Where a robot's link turns against its joint housing there is an open seam, which must keep out dust and splashes. A rubber band on the turning link bridges it, but must not rub on the housing itself. You design the ring between them.

Zero is the housing's machined end face, flat from 147.6 to 162 mm diameter, but on one side a shallow relief in the housing's outside takes up to 0.8 mm off its edge. The turning link's lip ends 2 mm away from it. Inside the seam turns a 151 mm collar, fixed to the link. The band has a step that lies 1.3 mm from the face when free and should be pushed back by about 0.3 mm. Its skirt, moulded with a 158.4 mm bore, is to grip the ring and take it round.

The joint turns up to 150°/s, 175° each way. The face is greased at assembly. 1,000 a year.

The ring should slide on aluminium and stick to rubber. Acetal does the first with little friction and wear, at a surface speed of only 2.6 rad/s × 78 mm = 0.2 m/s, and it takes up hardly any water, so it stays flat.

Thickness follows from the band: 1.6 mm pushes its step back by 0.3 mm, which gives the sealing pressure. It also leaves 0.4 mm to the link's lip, so the ring is pressed by rubber alone and never pinched.

The outside is 160.4 mm. That stretches the skirt by 2 mm, so it grips, and stays 0.8 mm inside the housing's full edge; where the relief is deepest, ring and edge are flush. The bore of 151.2 mm drops over the collar with 0.1 mm all round, which keeps the ring central. Between them lies a sliding face 4.6 mm wide.

A plain ring like this is turned and parted from tube.

The model, in CadQuery:

```python
"""Shoulder sliding ring. The housing's end face lies at z = -90 here, and the link below it."""

import cadquery as cq

SLIDING_RING_T, SLIDING_RING_INSET = 1.6, 0.8  # a step in the band presses it on the housing's end face
SHOULDER_D, SHOULDER_END = 162, -90
FLANGE_COLLAR = 151

bore = FLANGE_COLLAR + 0.2
d = SHOULDER_D - 2 * SLIDING_RING_INSET

sliding_ring = (
    cq.Workplane("XY")
    .workplane(offset=SHOULDER_END - SLIDING_RING_T)
    .circle(d / 2)
    .circle(bore / 2)
    .extrude(SLIDING_RING_T)
)

result = sliding_ring
```
